- Closes the rear end of a servo motor over its encoder board, and holds the signal receptacle.
- 8,000 a year; IP65, near 100 °C.
- Datum: machined rear face of the brake cover z = 0, rearward positive, y up from the shaft axis.
- That face has a pilot 61.6 across and 4 high, and M3 threads at radius 39 on the diagonals.
- A 2 mm nitrile gasket lies under this part's rim and must be squeezed to 1.5 mm, no further.
- Inside: board 54 across; its plug ends at z = 14.6, and seven leads loop back to z = 29.
- Receptacle on top at z = 19.5: flange 35 square, M3 screws on a 27 square that enter 4.4 mm, barrel 25.4, solder cups 7 mm below the flange. It has a thin gasket of its own.
- The part must end before z = 60; the receptacle, 19.5 high, within 100 of the axis.

The cover has to enclose a round board and give a square receptacle a flat seat. I cast a 68 mm round cap with a 39 mm wide tower, in A380, because the shape is needed 8,000 times a year and only its faces and holes need machining.

The walls are 3 mm, which also makes a 3 mm rim for the gasket. Four feet at the screws stand 1.5 mm proud of that rim. They meet the brake cover metal to metal, so the gasket always ends at 1.5 mm however hard the screws are pulled.

The tower's seat lies 42 mm above the axis, with a 26 mm opening for the barrel. Its roof is 3.5 mm thick in the middle, too thin for a blind M3 thread. Two ribs thicken it to 8 mm under the screws, so no hole leads inside.

The cap ends at z = 38, which leaves the lead loop its room and gives the 35 mm flange a full seat.

The model, in FreeCAD:

```python
"""Encoder cover.

z runs rearward from the motor's flange face, so the brief's z = 0, the rear face of the brake cover, is z = 182 here. y is up from the shaft axis.
"""

import math
import FreeCAD as App
import Part
from FreeCAD import Vector

DIAGONALS = (45, 135, 225, 315)
DRAFT, CORE_DRAFT, CAST_R = 1.5, 3, 0.8
CLEAR = {3: 3.4, 4: 4.5, 5: 5.5}
TAP_DRILL = {3: 2.5, 4: 3.3, 5: 4.2, 8: 6.8}
PITCH = {3: 0.5, 4: 0.7, 5: 0.8, 8: 1.25}
DRILL_POINT = 140
COVER_REAR = 182
BODY_L = 220


def polar(radius, angle):
    return radius * math.cos(math.radians(angle)), radius * math.sin(math.radians(angle))


def square(side):
    return [(i * side / 2, j * side / 2) for i in (1, -1) for j in (1, -1)]


COVER_DRAFT = 1
CAP_SCREW_R = 39
CAP_SCREW_AT = [polar(CAP_SCREW_R, a) for a in DIAGONALS]
GASKET_ROOM = 1.5
CAP_FRONT = COVER_REAR + GASKET_ROOM
CAP_D, CAP_WALL, CAP_LUG_D, CAP_LUG_T, CAP_EDGE_R = 68, 3, 9, 5, 2
CAP_FOOT_D = 7.5
TOWER_W, TOWER_TOP, TOWER_ROOF = 39, 42, 3.5
TOWER_RIB_GAP, TOWER_RIB_Y, TOWER_THREAD = 20, 34, 5.2
SIGNAL_Z = 201.5
SIGNAL = dict(flange=35, thick=3.2, holes=27, thread=28.6, height=19.5, mouth=22.2, barrel=25.4, cutout=26, pin=1.6)
DOWN = Vector(0, -1, 0)


def drill_depth(size, thread):
    return round(thread + 2 * PITCH[size], 1)


def blind_hole(size, thread, at, core=None):
    """A tapped or reamed hole, down from a point: its full size, the core hole and the drill's point."""
    core, deep = core or TAP_DRILL[size], drill_depth(size, thread)
    point = core / 2 / math.tan(math.radians(DRILL_POINT / 2))
    full = Part.makeCylinder(size / 2, thread, at, DOWN)
    drilled = Part.makeCylinder(core / 2, deep, at, DOWN)
    tip = Part.makeCone(core / 2, 0, point, at + DOWN * deep, DOWN)
    return full.multiFuse([drilled, tip]).removeSplitter()


def edges_at(part, z):
    return [e for e in part.Edges if abs(e.CenterOfMass.z - z) < 0.01]


def arc_outline(arcs, z):
    """The closed wire at z through arcs of (x, y, radius, start, end), with straight lines between them."""
    points = []
    for x, y, radius, start, end in arcs:
        on_arc = [polar(radius, a) for a in (start, (start + end) / 2, end)]
        points.append([Vector(x + dx, y + dy, z) for dx, dy in on_arc])
    edges = []
    for i, (first, middle, last) in enumerate(points):
        edges.append(Part.Arc(first, middle, last).toShape())
        following = points[(i + 1) % len(points)][0]
        if last.distanceToPoint(following) > 1e-6:
            edges.append(Part.LineSegment(last, following).toShape())
    return Part.Wire(edges)


def cap_outline(z, inset, diameter, *steps):
    """The encoder cover across: round, with a tower for the receptacle in steps of (width, top)."""
    r = CAP_EDGE_R
    x = steps[0][0] / 2 + r
    y = math.sqrt((diameter / 2 + r) ** 2 - x ** 2)
    foot = math.degrees(math.atan2(y, x))
    right = [(x, y, r + inset, foot + 180, 180)]
    for i, (width, top) in enumerate(steps):
        if i:
            right.append((width / 2 + r, steps[i - 1][1] + r, r + inset, 270, 180))
        right.append((width / 2 - r, top - r, r - inset, 0, 90))
    left = [(-cx, cy, radius, 180 - end, 180 - start) for cx, cy, radius, start, end in reversed(right)]
    around = (0, 0, diameter / 2 - inset, 180 - foot, 360 + foot)
    return arc_outline(right + left + [around], z)


def lug_outline(z, inset, angle):
    """A slot across the cover, with a lug at each end."""
    x, y = polar(CAP_SCREW_R, angle)
    radius = CAP_LUG_D / 2 - inset
    return arc_outline([(x, y, radius, angle - 90, angle + 90), (-x, -y, radius, angle + 90, angle + 270)], z)


def drafted(outline, length, draft, *sizes):
    """A solid rearward from the cover's front, narrowing by the draft."""
    inset = length * math.tan(math.radians(draft))
    return Part.makeLoft([outline(CAP_FRONT, 0, *sizes), outline(CAP_FRONT + length, inset, *sizes)], True, True)


def cap_room(length):
    """Two ribs under the roof keep the holes of the receptacle's screws blind."""
    return drafted(cap_outline, length, DRAFT, CAP_D - 2 * CAP_WALL,
                   (TOWER_W - 2 * CAP_WALL, TOWER_RIB_Y), (TOWER_RIB_GAP, TOWER_TOP - TOWER_ROOF))


def encoder_cover_casting():
    length = BODY_L - CAP_FRONT
    cap = drafted(cap_outline, length, COVER_DRAFT, CAP_D, (TOWER_W, TOWER_TOP + 1))
    cap = cap.makeChamfer(0.8, edges_at(cap, BODY_L))
    lugs = [drafted(lug_outline, CAP_LUG_T, CORE_DRAFT, angle) for angle in DIAGONALS[:2]]
    cap = cap.multiFuse(lugs).removeSplitter()
    cap = cap.cut(cap_room(length - CAP_WALL)).removeSplitter()
    cap = cap.makeFillet(CAST_R, edges_at(cap, BODY_L - CAP_WALL))
    # feet, which seat on metal when the gasket is squeezed by a quarter
    feet = [Part.makeCylinder(CAP_FOOT_D / 2, GASKET_ROOM, Vector(x, y, COVER_REAR)) for x, y in CAP_SCREW_AT]
    return cap.multiFuse(feet).removeSplitter()


cap = encoder_cover_casting()
for x, y in CAP_SCREW_AT:
    cap = cap.cut(Part.makeCylinder(CLEAR[3] / 2, BODY_L - COVER_REAR + 1, Vector(x, y, COVER_REAR - 1)))

# the receptacle's seat
cap = cap.cut(Part.makeBox(CAP_D, 10, BODY_L, Vector(-CAP_D / 2, TOWER_TOP, 10)))
cap = cap.cut(Part.makeCylinder(SIGNAL["cutout"] / 2, TOWER_TOP - TOWER_RIB_Y + 1.5, Vector(0, TOWER_TOP, SIGNAL_Z), DOWN))
for x, z in square(SIGNAL["holes"]):
    cap = cap.cut(blind_hole(3, TOWER_THREAD, Vector(x, TOWER_TOP, SIGNAL_Z + z)))

result = cap.removeSplitter()
Part.show(result)
```
